- Moves one corner of a robot's elastic mouth up and down, 28 degrees each way.
- Datum: servo axis at the front face of its disc horn; x towards the mouth's corner, z forward, in mm.
- Horn: 20 mm disc, with a 5.9 mm boss standing 2 mm forward; M2 threads at y ±7, 3.5 deep.
- Lips: a soft loop of 10 mm round section, its middle at z 11. Upper and lower lip are 2.8 mm apart, and that gap ends at x 42.
- Fixed bar behind the middle of the mouth: begins at x −13 and reaches z 6.
- Servo torque: up to 0.3 N m.
- It should not wear the lips, or show much behind them.
- 80 a year, two for each robot.

The lever must push both lips without being fastened to them, since the loop slides as it bends. So a fin stands up between them. It is 3 mm thick in a 2.8 mm gap, so there is no play, and it ends at x 42, where the gap closes. It rises to z 14, 3 mm past the middle of the lips, so they do not slip off.

Black acetal is smooth and inconspicuous. Soft silicone grips it when dry, though, so the lever gets a coat of dry PTFE spray before the lips go on. The lever is milled from sheet in one set-up, fin up.

The lips rub on the edges of the fin, the hub and the screw recesses, and square ones would wear them. So every edge that they can reach on the fin's side is rounded by 0.5 mm, in the same set-up.

The arm is 10 mm wide and 6 mm thick, which fills the space behind the lips. At 0.3 N m it sees about 3 MPa. The hub, 21 mm across, covers the horn and stays 2.5 mm from the fixed bar.

A 6 mm hole centres it on the boss. Two M2 screws sit in recesses 3 mm deep, so their heads stay clear of the lips.

The part in build123d (millimetres):

```python
"""Mouth lever. A hub on the servo's disc horn, and an arm whose fin stands between the lips."""

from build123d import *

SIDES = (1, -1)  # the two signs of y
CLEAR = {2: 2.4, 3: 3.6, 4: 4.8, 5: 5.5, 6: 6.6}  # ISO 273 clearance holes; coarse for M3 and M4
MOUTH_X = 42
MOUTH_WIDTH = 188
LIP_D = 10
LEVER_THICK = 6
LEVER_HUB = 21
LEVER_ARM = 10
FIN_START = 8
FIN_THICK = 3
FIN_HEIGHT = 8
EDGE_ROUND = 0.5  # on the edges that the lips rub on
FIN_END = MOUTH_WIDTH / 2 - LIP_D - MOUTH_X
HORN_SCREWS, HORN_BOSS, HEAD_ROOM = [(0, s * 7) for s in SIDES], 6, 4.3


def level(z):
    """A plane with x and y, facing up."""
    return Plane.XY.offset(z)


def holes(plane, points, d, depth):
    """Holes that go into the plane."""
    with Locations(*[plane.location * Pos(x, y, -depth / 2) for x, y in points]):
        Cylinder(d / 2, depth, mode=Mode.SUBTRACT)


with BuildPart() as lever:
    with BuildSketch():
        Circle(LEVER_HUB / 2)
        with Locations((FIN_END / 2, 0)):
            SlotCenterToCenter(FIN_END, LEVER_ARM)
        fillet(vertices().filter_by(lambda v: 0 < v.X < LEVER_HUB / 2 and abs(v.Y) > 1), 4)
    extrude(amount=LEVER_THICK)
    top = level(LEVER_THICK)
    holes(top, [(0, 0)], HORN_BOSS, LEVER_THICK)
    holes(top, HORN_SCREWS, CLEAR[2], LEVER_THICK)
    holes(top, HORN_SCREWS, HEAD_ROOM, LEVER_THICK / 2)
    fillet(lever.edges().group_by(Axis.Z)[-1], EDGE_ROUND)  # before the fin is added, so that its root stays as it is
    with BuildSketch(top):
        with Locations(((FIN_START + FIN_END) / 2, 0)):
            SlotOverall(FIN_END - FIN_START, FIN_THICK)
    extrude(amount=FIN_HEIGHT)
    fillet(lever.edges().group_by(Axis.Z)[-1], EDGE_ROUND)

result = lever.part
```
